Behind a furnace's hot zone are live heater terminals, reached only for service. They need a removable guard that also lets cooling air in low down; fans above draw it upward.

Datum: the centre of the shell's rear face; x across, z up, depth inward; mm.

- The shell is 578 tall and 530 wide. Its rear opening is 460 wide and open over the full height, between two upright returns.
- The returns carry M4 press nuts at x ±243, z −255, 0 and 255.
- The ends of the live rods stand 19 inside the rear face.
- Two stiffening angles, 450 long, will be welded across the inside at z ±95.
- An M4 earth stud is pressed in at x 180, z −166.

Fingers must not get through, and a push must not bring the guard near the terminals. We make 60 furnaces a year.

A flat screwed sheet is the cheapest guard, but over 460 mm it would give when pushed, with live rods 19 mm behind it. So its upper and lower edges are folded in by 12 mm, and the two angles stiffen the middle.

It is 1.2 mm DC01, laser-cut and bent. The size is 508 × 574 mm, which overlaps both returns by 24 mm and leaves 2 mm at top and bottom of the shell. The folds are only 450 mm long, so they enter the 460 mm opening with 5 mm to spare at each side.

Thirty upright slots, 50 × 5 mm, sit in one row with their middle 70 mm above the lower edge. Cool air then enters near the foot and passes the whole height. Together they open about 73 cm², yet 5 mm stops a finger.

Six 4.5 mm holes take the M4 screws, and a 4 mm hole takes the earth stud.

The part in CadQuery (millimetres):

```python
"""Rear cover, seen from behind the furnace: x to the right, y up (the brief's z), z outward, with z = 0 on the shell's back.
Its upper and lower edges are folded in, toward -z. COVER_BOND has x the other way, and its height from the floor."""

import cadquery as cq

BASE_TOP = 277
SHELL_TOP = 855
SKIN_T = 1.2
SKIN_R = 2
RELIEF = 1.2
CLEAR = {3: 3.4, 4: 4.5, 5: 5.5, 6: 6.6}
COVER_W, COVER_H, COVER_Z = 508, 574, (BASE_TOP + SHELL_TOP) / 2  # rear cover
COVER_SCREW_X, COVER_SCREW_ZS = 243, (-255, 0, 255)
COVER_FOLD_L = 450
COVER_FOLD = 12
VENT_W, VENT_L, VENT_PITCH = 5, 50, 12
COVER_BOND = (-180, 400)

SKIN_BEND = SKIN_R + SKIN_T
COVER_SCREWS = [(side * COVER_SCREW_X, z) for side in (-1, 1) for z in COVER_SCREW_ZS]

edge = COVER_H / 2

plate = (
    cq.Workplane("XY")
    .rect(COVER_W, COVER_H - 2 * (SKIN_BEND + RELIEF))
    .extrude(SKIN_T)
    .edges("|Z")
    .fillet(4)
)

inside = (
    cq.Workplane("XY", origin=(0, 0, -COVER_FOLD))
    .rect(COVER_FOLD_L, COVER_H - 2 * SKIN_T)
    .extrude(COVER_FOLD)
    .edges("|X and >Z")
    .fillet(SKIN_R)
)
folded = (
    cq.Workplane("XY", origin=(0, 0, -COVER_FOLD))
    .rect(COVER_FOLD_L, COVER_H)
    .extrude(COVER_FOLD + SKIN_T)
    .edges("|X and >Z")
    .fillet(SKIN_BEND)
    .cut(inside)
)

vents = (
    cq.Workplane("XY", origin=(0, 70 - edge, 0))
    .rarray(VENT_PITCH, 1, 30, 1)
    .slot2D(VENT_L, VENT_W, 90)
    .extrude(SKIN_T)
)
screw_holes = (
    cq.Workplane("XY")
    .pushPoints(COVER_SCREWS)
    .circle(CLEAR[4] / 2)
    .extrude(SKIN_T)
)
bond_hole = (
    cq.Workplane("XY")
    .center(-COVER_BOND[0], COVER_BOND[1] - COVER_Z)
    .circle(4 / 2)
    .extrude(SKIN_T)
)

result = plate.union(folded).cut(vents).cut(screw_holes).cut(bond_hole)
```
